A removable pin locks the turning head of a rake at its chosen angle. The driver pulls it by hand, often muddy. Heights are from the top of the boom it drops into.

The boom is 50 mm deep with a 13.5 mm hole through both walls. An 8 mm deck with equal holes lies from 51.5 to 59.5 mm down. Tines pass about 102 mm down at the closest setting. A bought R-clip of 3.2 mm wire, for pins of 12 to 16 mm, holds the pin from below. Leave at least 15 mm between deck and clip for a finger.

On top, a loop of 4 mm wire swings on the pin. Its two ends face each other 4.4 mm apart, on an axis 16 mm up.

The side load between boom and deck is 1.9 kN. The pin stands in rain all year. 1,500 a year.

At 12.7 mm diameter the pin fits the clip and leaves 0.8 mm of play in the holes, so it still drops in when dirty. The load shears it at 1,900 / 127 mm² = 15 MPa, so strength doesn't set the size. It is turned from C45, which resists bruising at the hole edges, and zinc plated.

A collar 23 mm across and 5 mm thick rests on the boom and sets the depth. Below it the shank is 89 mm long and stops at least 13 mm above the tines. The 3.7 mm clip hole is 78 mm down, which leaves 17 mm under the deck. The last 4 mm taper to find the next hole.

The head is 15 mm across and 23 mm high. Two blind holes, 4.5 mm across and 5.5 mm deep, take the wire's ends from opposite sides and let the loop swing.

CAD program (OpenSCAD, mm):

```openscad
// Index pin. The collar lies on the boom at z = 0.

$fn = 96;

CLIP_HOLE = 3.7;
INDEX_D = 12.7;
INDEX_COLLAR_D = 23;
INDEX_COLLAR_T = 5;
INDEX_HEAD_D = 15;
INDEX_HEAD_H = 23;
INDEX_L = 89;  // below the collar, with room for a finger between deck and clip
INDEX_CLIP_AT = 78;
INDEX_POINT = 4;
HANDLE_AT = 16;
HANDLE_HOLE = 4.5;
HANDLE_DEEP = 5.5;
CHAMFER = 1.5;
DRILL_POINT = 0.3;
eps = 0.1;

module pin() {
    rotate_extrude()
        polygon([
            [0, -INDEX_L],
            [INDEX_D / 2 - INDEX_POINT / 2, -INDEX_L],
            [INDEX_D / 2, -INDEX_L + INDEX_POINT],
            [INDEX_D / 2, 0],
            [INDEX_COLLAR_D / 2, 0],
            [INDEX_COLLAR_D / 2, INDEX_COLLAR_T],
            [INDEX_HEAD_D / 2, INDEX_COLLAR_T],
            [INDEX_HEAD_D / 2, INDEX_HEAD_H - CHAMFER],
            [INDEX_HEAD_D / 2 - CHAMFER, INDEX_HEAD_H],
            [0, INDEX_HEAD_H],
        ]);
}

module clip_hole() {
    translate([0, 0, -INDEX_CLIP_AT])
        rotate([0, 90, 0])
            cylinder(d = CLIP_HOLE, h = 2 * INDEX_D, center = true);
}

// blind holes with a drill point, one from each side of the head
handle_bottom = INDEX_HEAD_D / 2 - HANDLE_DEEP;

module handle_holes() {
    for (side = [-1, 1])
        translate([0, 0, HANDLE_AT])
            rotate([0, side * 90, 0])
                rotate_extrude()
                    polygon([
                        [0, handle_bottom - DRILL_POINT * HANDLE_HOLE],
                        [HANDLE_HOLE / 2, handle_bottom],
                        [HANDLE_HOLE / 2, INDEX_HEAD_D / 2 + eps],
                        [0, INDEX_HEAD_D / 2 + eps],
                    ]);
}

difference() {
    pin();
    clip_hole();
    handle_holes();
}
```
